Three phase leads at 460 V and an earth lead, each 1.8 mm thick, and two 0.8 mm leads from a thermal switch on the winding's rear face pass close to a rotor that turns at 3,500 rpm. Please design the fixed barrier between them. It carries no load, but the space is warm and a loose lead may lean on it.

Datum is the front face of a steel bearing retainer, forward positive. The retainer offers a seat 53 mm across and 2 mm deep round its bore. The rotor begins at 8 mm with a diameter of 49 mm, and starts to widen to 51 mm at 17 mm. Behind it turns a hub, up to 45.1 mm across. The winding begins at 10 mm; it is 56 mm across inside, and the leads come out of its rear face. No gap should be left through which a lead could reach the rotor. 400 a year.

The barrier has to insulate, keep its shape when warm and be thin. Phenolic laminate tube does all three, and turning and parting it is one short job.

The bore is 50 mm, 0.5 mm clear of the rotor's 49 mm end. The outside is 52.9 mm, which fits the retainer's seat with room for adhesive and leaves a wall of 1.45 mm. Bonding avoids screws near the leads.

Length is the choice that matters. At 16 mm, with 2 mm in the seat, the sleeve ends 14 mm ahead of the datum. It reaches 4 mm into the winding's bore, with 1.55 mm of space round it, so a 1.8 mm lead cannot slip in past its end. It also stops 3 mm short of the point where the rotor widens; further on, the 51 mm diameter would rub.

The sleeve alone does not keep out the thermal switch's two leads: at 0.8 mm they can pass the 1.55 mm space and reach the rotor. Before the retainer goes on, both are therefore tied without slack to the earth lead with winding lacing cord, 7 mm behind the winding's rear face, which is 3 mm ahead of the datum. From there the sleeve's end is 11 mm further forward, but only about 5 mm of lead runs from the tie to the switch, so even one that breaks off at the switch is too short to get round the sleeve's end. The note in the program calls for this tie.

CAD program (FreeCAD, mm):

```python
"""Lead guard. z = 0 is its rear end, on the floor of the seat, 2 mm behind the retainer's front face; z points forward.

Before the retainer goes on, tie both thermal switch leads without slack to the earth lead, 7 mm behind the winding's rear face:
they are thin enough to pass between this sleeve and the winding.
"""

import FreeCAD as App
import Part
from FreeCAD import Vector

GUARD_D = 53
GUARD_BORE = 50
GUARD_L = 16

guard = Part.makeCylinder((GUARD_D - 0.1) / 2, GUARD_L)
guard = guard.makeChamfer(0.4, [e for e in guard.Edges if isinstance(e.Curve, Part.Circle)])
guard = guard.cut(Part.makeCylinder(GUARD_BORE / 2, GUARD_L + 2, Vector(0, 0, -1)))

result = guard
Part.show(result)
```
